Seal a robot's rear connector plate against dust and splashed water, to IP54. The steel plate is 236 mm wide, 192 high and 4 thick, with 8 mm corners, and covers an opening of 196 x 146 mm in a milled cast-iron face. Six M6 screws hold it: from the centre, four at 107 mm across and 85 up or down, and two straight above and below at 85. On each screw a washer 12 mm across and 1.6 thick lies between plate and casting and sets the gap. The plate comes off whenever the battery is changed, and the seal should survive that. It sees 0 to 40 °C. Quantity: 500 a year.

The washers fix the gap at 1.6 mm, so the seal only has to be soft, somewhat thicker and closed-cell, since open cells would soak up water and let it through. Closed-cell EPDM foam sheet of 2.5 mm is squeezed by 0.9 mm, about a third. That presses it into both faces without bowing the plate between the screws, and it springs back when the plate comes off.

The gasket is one closed frame, so there are no joints to leak. It follows the plate's outline and the opening, which leaves a band 20 mm wide at the sides and 23 at top and bottom.

Six holes of 12.5 mm clear the washers, so that no foam is trapped under them and the gap stays true. Nearly 5 mm of foam remains outside each hole. A simple steel-rule die cuts outline, window and holes in one stroke.

CAD program (build123d, mm):

```python
"""Plate gasket, lying flat with its centre at the origin: x runs up the connector plate, y across it."""

from collections import namedtuple
from build123d import *

DOWN = (Align.CENTER, Align.CENTER, Align.MAX)


def corners(x, y):
    return (x, y), (-x, y), (-x, -y), (x, -y)


Holes = namedtuple("Holes", "face spots d depth pitch sink sunk through reamed threaded cone", defaults=(0, 0, 0, True, False, 0, 0))
WINDOW = (196, 146)
PANEL = (236, 192)
GASKET_T = 2.5
LIMITER = (6.4, 12, 1.6)
PANEL_SPOTS = corners(85, 107) + ((85, 0), (-85, 0))


def drill(*groups):
    """Cuts groups of holes into the part that is being built."""
    for holes in groups:
        with Locations(holes.face), Locations(*holes.spots):
            Cylinder(holes.d / 2, holes.threaded or holes.depth, align=DOWN, mode=Mode.SUBTRACT)
            if holes.threaded:
                Cylinder((holes.d - holes.pitch) / 2, holes.depth, align=DOWN, mode=Mode.SUBTRACT)
            if holes.sunk:
                Cylinder(holes.sink / 2, holes.sunk, align=DOWN, mode=Mode.SUBTRACT)
            if holes.cone:
                Cone(1, holes.cone / 2, holes.cone / 2 - 1, align=DOWN, mode=Mode.SUBTRACT)


def on_top(t):
    return Plane.XY.offset(t)


def flat(outline, t, *holes):
    with BuildPart() as sheet:
        extrude(outline, t)
        drill(*holes)
    return sheet.part


GASKET_HOLES = Holes(on_top(GASKET_T), PANEL_SPOTS, LIMITER[1] + 0.5, GASKET_T)


def panel_outline(cuts):
    with BuildSketch() as outline:
        RectangleRounded(*PANEL[::-1], 8)
        for at, size in cuts:
            with Locations(at):
                RectangleRounded(*size, 4, mode=Mode.SUBTRACT)
    return outline.sketch


result = flat(panel_outline([((0, 0), WINDOW[::-1])]), GASKET_T, GASKET_HOLES)
```
